- Carries one finger of an air gripper and swings it 90° outward. 1,000 a year.
- Datum: hinge axis, x outward, z toward the tip.
- Hinge: hardened 3 mm pin, across a slot 12.04 mm wide.
- Drive: a link 6 mm thick with a 6 mm round end, on a 3.49 mm pin that must sit tight in the jaw at x 0.75, z -5.8. The link comes from the inner side and is 7.5 mm between pins. Its other pin sits in a crosshead's ear, 6 mm round and 11.8 mm wide, which runs at x -6.55 from z -6 to z 6.7 as the jaw opens.
- Finger: 8 mm wide, on either face, M4 screws at z 16.55 and 8.55; tip at z 20.55.
- A sensor reads the inner edge, at x -6.
- With the jaws parallel, the outer face stays inside x 4.25.
- Jam: 13.6 N m about the hinge, 2.3 kN at the link pin; 6.8 N m sideways.
- Greased pins, ten cycles a minute.

The link pin presses on two thin cheeks with 2.3 kN, about 130 MPa, and the hinge must not wear. That points to 42CrMo4, milled pre-hardened, hardened round the hinge, then ground on the sides and in both holes. Nickel plating protects it, with both holes plugged: 0.01 mm on the wall would take 0.02 mm off each hole, more than the hinge's play.

At 11.94 mm thick the jaw uses nearly the whole slot, whose walls then take the sideways moment. The hinge hole is 3.015 mm, a running fit. The link pin's is 3.47 mm, a light press. A 6.2 mm fork receives the link, and its roof slopes to clear the link as the jaw swings.

Each face has a channel 8 mm wide and 3 mm deep, so the finger cannot twist on its screws. Round reliefs let a square-cornered finger seat fully. The 4 mm web left between the channels carries the M4 threads. Across the lower screw hole the jam gives 13,600 N mm / 70 mm³, about 195 MPa.

The model, in build123d:

```python
"""Jaw."""

import math
from build123d import *

LEAD_IN = 0.3
PIVOT_Z = 46.55
M4 = (4, 0.7, 3.3)
PIN_D = 3
PIN_PLAY = 0.015
FORK_HOLE = 3.47
JAW_W, JAW_OUT, JAW_IN = 11.94, 4, 6
JAW_TIP = 67.1 - PIVOT_Z
TAIL_L, TAIL_IN, TAIL_R, HEEL_R = 8.8, 2.5, 2.5, 0.5
SHOULDER_Z, THROAT_Z, THROAT_R = 2.5, -1.5, 3.2  # room for the crosshead's ear
CHANNEL_W, CHANNEL_DEPTH, CHANNEL_L, RELIEF_R = 8, 3, 16, 1.6  # seats an 8 mm finger
FINGER_HOLES = (JAW_TIP - 4, JAW_TIP - 12)  # M4 for the finger
FORK_W = 6.2
FORK_R, FORK_SLOPE, FORK_GAP, FORK_RUN = 9, 13, 0.15, 7  # the fork's roof slopes up over the link
CRANK_X, CRANK_Z = 0.75, -5.8
LINK_R = 3


def turned(outline):
    """A solid of revolution about z, from (radius, z) corners."""
    with BuildPart(mode=Mode.PRIVATE) as solid:
        with BuildSketch(Plane.XZ):
            Polygon(*outline, align=None)
        revolve(axis=Axis.Z)
    return solid.part


def lead_ins(d, length, lead=LEAD_IN):
    """A through hole about z = 0, chamfered at both mouths."""
    r, h = d / 2, length / 2
    return turned([(0, -h), (r + lead, -h), (r, lead - h), (r, h - lead), (r + lead, h), (0, h)])


FORK_NORMAL = Vector(math.sin(math.radians(FORK_SLOPE)), math.cos(math.radians(FORK_SLOPE)))
FORK_START = Vector(CRANK_X, CRANK_Z) - FORK_NORMAL * (FORK_R - LINK_R - FORK_GAP)
FORK_END = FORK_START + Vector(-FORK_NORMAL.Y, FORK_NORMAL.X) * FORK_RUN
JAW_OUTLINE = [(JAW_OUT, JAW_TIP, 0), (JAW_OUT, -TAIL_L, HEEL_R), (-TAIL_IN, -TAIL_L, TAIL_R), (-TAIL_IN, THROAT_Z, THROAT_R), (-JAW_IN, SHOULDER_Z, 0), (-JAW_IN, JAW_TIP, 0)]

pivot_hole, pin_hole = lead_ins(PIN_D + PIN_PLAY, JAW_W), lead_ins(FORK_HOLE, JAW_W)
relief_z = JAW_TIP - CHANNEL_L + RELIEF_R
with BuildPart() as jaw:
    with BuildSketch(Plane.XZ) as side:
        Polygon(*[(x, z) for x, z, _ in reversed(JAW_OUTLINE)], align=None)
        for x, z, radius in JAW_OUTLINE:
            if radius:
                fillet(side.vertices().sort_by_distance((x, z, 0))[0], radius)
    extrude(amount=JAW_W / 2, both=True)
    # A finger channel on each face, with reliefs for a square-cornered finger
    for x, way in ((JAW_OUT, -1), (-JAW_IN, 1)):
        with BuildSketch(Plane.YZ.offset(x)):
            with Locations((0, relief_z)):
                Rectangle(CHANNEL_W, CHANNEL_L, align=(Align.CENTER, Align.MIN))
                with GridLocations(CHANNEL_W - 2 * RELIEF_R, 0, 2, 1):
                    Circle(RELIEF_R)
        extrude(amount=way * CHANNEL_DEPTH, mode=Mode.SUBTRACT)
    # Fork for the link
    with BuildSketch(Plane.XZ):
        with Locations((FORK_START + FORK_END) / 2):
            SlotCenterToCenter(FORK_RUN, 2 * FORK_R, rotation=-FORK_SLOPE)
    extrude(amount=FORK_W / 2, both=True, mode=Mode.SUBTRACT)
    with Locations(Plane.XZ):
        add(pivot_hole, mode=Mode.SUBTRACT)
        with Locations((CRANK_X, CRANK_Z)):
            add(pin_hole, mode=Mode.SUBTRACT)
    with Locations(Plane.YZ):
        with Locations(*[(0, z) for z in FINGER_HOLES]):
            Hole(M4[0] / 2)

result = jaw.part
```
